- Front half of the wall that closes a drone's body round its electronics, against snow and draught.
- Datum: craft centre on the floor plate, x forward, y left, sizes in mm. The roof is 35 up; the rear half meets this one at x = 0.
- Propeller tips sweep radius 114.3 about (133.8, ±148.6), at 27 to 35 up.
- Inside: boards to x = 26 and from y = -24 to 35, with wiring round them; 6 diameter posts at (58, ±23) and (132, ±20); a camera bracket 22.2 wide from x = 125.5 to 145.5.
- The camera's 14 diameter lens looks forward, 14 up.
- Motor wires enter along the floor in 5.2 diameter sleeves, 6.5 beside lines at ±48°, on the side toward x = 0. Nuts of 6.3 diameter stand on those lines, 48 from the centre; their bolts end 2 up.
- A USB socket at x = 0 on the left needs an opening 30 x 27, shared equally with the rear half. A foam bung, 31 x 28 and 8 thick, is squeezed into it and closes it.
- It carries no load but must stay out of the blades. Yearly need: 50.

Posts carry the roof, so this wall can be soft and light. It is milled from foam, 35 mm high, and glued down. Its outside is 94 mm wide at the middle and hollowed to a 120 mm radius round each rotor, which leaves 5.7 mm to the blade tips and a nose 57 mm wide.

Inside, a room 76 mm wide clears the boards and leaves side walls of 9 mm. It narrows to 38 mm, then to 27 mm round the camera. That last step leaves enough foam for two 6 mm holes, which fit over the front posts and locate the block.

Every opening but the lens hole starts at the floor face, so these can be cut from that side: two grooves 10 mm wide and 6 mm high for the motor wires and the edges of the nuts beside them, and half of the USB opening.

The lens hole is round, 13 mm in diameter, and punched from the front. The foam grips the 14 mm lens by 0.5 mm all round and keeps snow out. A port 16 x 23 mm, open to the floor, would let the block come down over a camera already in place, but it leaves 214 mm² open to the wind ahead, half of it under the lens.

With a closed hole the camera has to follow the block, and the assembly plan is asked to take them in that order. Before the roof goes on, the camera is lowered in its bracket at least 5 mm behind its place, pushed forward until the lens reaches 4 mm into the 6 mm wall, and screwed down. The lens then ends 2 mm behind the face of the nose. If the foam ahead of it shows in the camera's picture, the front edge of the hole is bevelled over those 2 mm.

The model, in FreeCAD:

```python
"""Nose block."""

import math
import FreeCAD as App
import Part
from FreeCAD import Vector

POST_L = 35
POST_D = 6
ARM_REACH = 200
ARM_ANGLE = 48
HUB_LOBE = (83, 20)  # reach along an arm and width
BODY_NOSE = 156
BODY_WIDE = 47  # half width
BODY_CORNER = 5
PROP_CLEAR_R = 120  # over 5 beyond the blade tips
HUB_POST_AT = (58, 23)
NOSE_POST_AT = (132, 20)
ROOM = (HUB_POST_AT[0] + POST_D / 2, 38)  # half sizes of the room in the foam
ROOM_CORNER = 12
BAY_END = 124
BAY_W = 38
BAY_CORNER = 5.5
CAMERA_BAY = (150, 27)  # end and width
LENS_HOLE = (13, 14)  # diameter, 1 under the lens so that the foam grips it, and height of its middle
SERVICE_PORT = (30, 27)  # width and height, in the left wall, for the USB socket and the boot button
LEAD_PORT = (10, 6)


def polar(radius, angle):
    return radius * math.cos(math.radians(angle)), radius * math.sin(math.radians(angle))


def line(start, end):
    return Part.LineSegment(start, end).toShape()


def arc(start, end, centre):
    """The shorter arc from start to end."""
    out = (start - centre) + (end - centre)
    out.normalize()
    return Part.Arc(start, centre + out * (start - centre).Length, end).toShape()


def body_outline():
    """Plan of the left half of the body's nose: wide in the middle, and hollowed by the propeller disc."""
    rotor = Vector(*polar(ARM_REACH, ARM_ANGLE), 0)
    nose_y = rotor.y - PROP_CLEAR_R
    # the corner's arc touches the side of the body and the propeller disc
    corner_y = BODY_WIDE - BODY_CORNER
    corner_x = rotor.x - math.sqrt((PROP_CLEAR_R + BODY_CORNER) ** 2 - (rotor.y - corner_y) ** 2)
    corner = Vector(corner_x, corner_y, 0)
    p = [
        Vector(0, 0, 0),
        Vector(BODY_NOSE, 0, 0),
        Vector(BODY_NOSE, nose_y - BODY_CORNER, 0),
        Vector(BODY_NOSE - BODY_CORNER, nose_y, 0),
        Vector(rotor.x, nose_y, 0),
        rotor + (corner - rotor) * (PROP_CLEAR_R / (PROP_CLEAR_R + BODY_CORNER)),
        Vector(corner_x, BODY_WIDE, 0),
        Vector(0, BODY_WIDE, 0),
    ]
    return Part.Face(Part.Wire([
        line(p[0], p[1]),
        line(p[1], p[2]),
        arc(p[2], p[3], Vector(BODY_NOSE - BODY_CORNER, nose_y - BODY_CORNER, 0)),
        line(p[3], p[4]),
        arc(p[4], p[5], rotor),
        arc(p[5], p[6], corner),
        line(p[6], p[7]),
        line(p[7], p[0]),
    ]))


def room_outline():
    """Plan of the left half of the room for the electronics, with the bays ahead of it."""
    room_x, room_y = ROOM
    bay_y = BAY_W / 2
    camera_x, camera_y = CAMERA_BAY[0], CAMERA_BAY[1] / 2
    p = [
        Vector(0, 0, 0),
        Vector(camera_x, 0, 0),
        Vector(camera_x, camera_y - BAY_CORNER, 0),
        Vector(camera_x - BAY_CORNER, camera_y, 0),
        Vector(BAY_END, camera_y, 0),  # the bay's corner ends on the side of the camera bay
        Vector(BAY_END - BAY_CORNER, bay_y, 0),
        Vector(room_x + BAY_CORNER, bay_y, 0),
        Vector(room_x, bay_y + BAY_CORNER, 0),
        Vector(room_x, room_y - ROOM_CORNER, 0),
        Vector(room_x - ROOM_CORNER, room_y, 0),
        Vector(0, room_y, 0),
    ]
    return Part.Face(Part.Wire([
        line(p[0], p[1]),
        line(p[1], p[2]),
        arc(p[2], p[3], Vector(camera_x - BAY_CORNER, camera_y - BAY_CORNER, 0)),
        line(p[3], p[4]),
        arc(p[4], p[5], Vector(BAY_END - BAY_CORNER, bay_y - BAY_CORNER, 0)),
        line(p[5], p[6]),
        arc(p[6], p[7], Vector(room_x + BAY_CORNER, bay_y + BAY_CORNER, 0)),
        line(p[7], p[8]),
        arc(p[8], p[9], Vector(room_x - ROOM_CORNER, room_y - ROOM_CORNER, 0)),
        line(p[9], p[10]),
        line(p[10], p[0]),
    ]))


# left half: a wall round the electronics
up = Vector(0, 0, POST_L)
half = body_outline().extrude(up).cut(room_outline().extrude(up))

# each arm's leads lie on its side toward x = 0
lead_port = Part.makeBox(HUB_LOBE[0], LEAD_PORT[0], LEAD_PORT[1])
half = half.cut(lead_port.rotated(Vector(0, 0, 0), Vector(0, 0, 1), ARM_ANGLE))
half = half.cut(Part.makeCylinder(POST_D / 2, POST_L, Vector(*NOSE_POST_AT, 0)))

block = half.fuse(half.mirror(Vector(0, 0, 0), Vector(0, 1, 0))).removeSplitter()

# the camera is fitted after the block, from behind
lens_hole = Part.makeCylinder(LENS_HOLE[0] / 2, BAY_W, Vector(BODY_NOSE - BAY_W / 2, 0, LENS_HOLE[1]), Vector(1, 0, 0))
service_port = Part.makeBox(SERVICE_PORT[0], BODY_WIDE, SERVICE_PORT[1], Vector(-SERVICE_PORT[0] / 2, BODY_WIDE / 2, 0))
block = block.cut(lens_hole).cut(service_port)

result = block.removeSplitter()
Part.show(result)
```
